Please design the solid drive end of a large fan's hollow shaft. Distances are from the wheel's centre.

- The hollow part ends at 840 mm. Its socket is 188.0 mm in diameter, runs back to 600 mm and has a 12 mm weld bevel at its mouth.
- A split sleeve bearing, 140 mm bore (h6 journal) and 125 mm wide, is centred at 1,224.7 mm. It locates the whole rotor lengthwise. Its housing seals run on 160 mm on both sides.
- A coupling half, 75.00 mm bore and 140 mm long, sits from 1,440 to 1,580 mm. Its key is 20 x 12 x 110 mm with round ends.

Torque is 1,613 Nm at 1,480 rpm, with a factor of 1.5. The bearing carries up to 7.8 kN. Our lathe takes 1,000 mm between centres. Quantity: 40 a year.

The stub is turned from S355 bar, which welds well to the hollow shaft. At 980 mm it fits the lathe, with centre holes in both ends for turning and grinding.

The plug is 188.1 mm, a 0.1 mm shrink fit. The same diameter runs on to 1,015 mm, so there is no shoulder at the weld. Then comes 160 mm for the seal, and the 140 mm journal between two faces 125.4 mm apart. Those 10 mm high faces locate the bearing with 0.4 mm of play. A 160 mm collar carries the outer seal, and a 100 mm neck gives the coupling a shoulder.

The coupling seat is 75.08 mm for a shrink fit. Its keyseat is 7.5 mm deep with round ends and stops 15 mm short of the shoulder. On the 67.5 mm left, torsion is 27 MPa, or 40 MPa with the factor.

Shoulder roots have 2 mm radii at the fits and 5 mm elsewhere. All fits except the plug are ground after welding, which would distort them.

The part in FreeCAD (millimetres):

```python
"""Drive stub."""

from math import cos, radians, tan
import FreeCAD as App
import Part
from FreeCAD import Vector

BARREL_END = 840
STEP_D, STEP_END = 188, 1015
SEAL_D = 160
PLUG_L = 240
PLUG_SHRINK, SEAT_SHRINK = 0.1, 0.08  # interference between ground faces
PLUG_D, PLUG_START = STEP_D + PLUG_SHRINK, BARREL_END - PLUG_L
JOURNAL_D = 140  # h6, for split sleeve bearings 140 x 125 (DIN 31690 size 14)
LOCATING_START, LOCATING_L = 1162, 125.4  # the drive bearing lies between two thrust faces
COLLAR_END = 1360
NECK_D, NECK_END = 100, 1440
SEAT_D, SEAT_L = 75, 140  # DIN 748 shaft end 75 x 140, left large for the shrink fit
SEAT_END = NECK_END + SEAT_L
EDGE, SHOULDER_R = 1, 5
FIT_R = 2
CENTRE_DEPTH = 16
KEY_W, KEY_H, KEY_L = 20, 12, 110  # DIN 6885 A
KEYSEAT_DEPTH = 7.5
KEY_AT, KEY_FLOOR = NECK_END + SEAT_L / 2, SEAT_D / 2 - KEYSEAT_DEPTH
DRIVE_STEPS = [(PLUG_D, STEP_END, SHOULDER_R), (SEAL_D, LOCATING_START, FIT_R),
               (JOURNAL_D, LOCATING_START + LOCATING_L, FIT_R), (SEAL_D, COLLAR_END, SHOULDER_R),
               (NECK_D, NECK_END, FIT_R), (SEAT_D + SEAT_SHRINK, SEAT_END, 0)]


def stub_outline(steps):
    centre_r = CENTRE_DEPTH * tan(radians(30))
    edges = []
    points = [
        Vector(0, 0, PLUG_START + CENTRE_DEPTH),
        Vector(centre_r, 0, PLUG_START),
        Vector(PLUG_D / 2 - EDGE, 0, PLUG_START),
        Vector(PLUG_D / 2, 0, PLUG_START + EDGE),
    ]
    for (d, end, radius), (following, *_) in zip(steps, steps[1:]):
        bulge = radius * (1 - cos(radians(45)))
        if following < d:
            points += [
                Vector(d / 2, 0, end - EDGE),
                Vector(d / 2 - EDGE, 0, end),
                Vector(following / 2 + radius, 0, end),
            ]
            middle = Vector(following / 2 + bulge, 0, end + bulge)
            after = [Vector(following / 2, 0, end + radius)]
        else:
            points.append(Vector(d / 2, 0, end - radius))
            middle = Vector(d / 2 + bulge, 0, end - bulge)
            after = [
                Vector(d / 2 + radius, 0, end),
                Vector(following / 2 - EDGE, 0, end),
                Vector(following / 2, 0, end + EDGE),
            ]
        edges += Part.makePolygon(points).Edges
        edges.append(Part.Arc(points[-1], middle, after[0]).toShape())
        points = after
    d, end, _ = steps[-1]
    points += [
        Vector(d / 2, 0, end - EDGE),
        Vector(d / 2 - EDGE, 0, end),
        Vector(centre_r, 0, end),
        Vector(0, 0, end - CENTRE_DEPTH),
        Vector(0, 0, PLUG_START + CENTRE_DEPTH),
    ]
    edges += Part.makePolygon(points).Edges
    return Part.Wire(edges)


def stub(steps):
    return Part.Face(stub_outline(steps)).revolve(Vector(0, 0, 0), Vector(0, 0, 1), 360)


def slot(length, width, height, x, z):
    r, half = width / 2, (length - width) / 2
    a, b = Vector(x, r, z - half), Vector(x, r, z + half)
    c, d = Vector(x, -r, z + half), Vector(x, -r, z - half)
    outline = Part.Wire([
        Part.LineSegment(a, b).toShape(),
        Part.Arc(b, Vector(x, 0, z + length / 2), c).toShape(),
        Part.LineSegment(c, d).toShape(),
        Part.Arc(d, Vector(x, 0, z - length / 2), a).toShape(),
    ])
    return Part.Face(outline).extrude(Vector(height, 0, 0))


keyseat = slot(KEY_L, KEY_W, KEY_H, KEY_FLOOR, KEY_AT)

result = stub(DRIVE_STEPS).cut(keyseat)
Part.show(result)
```
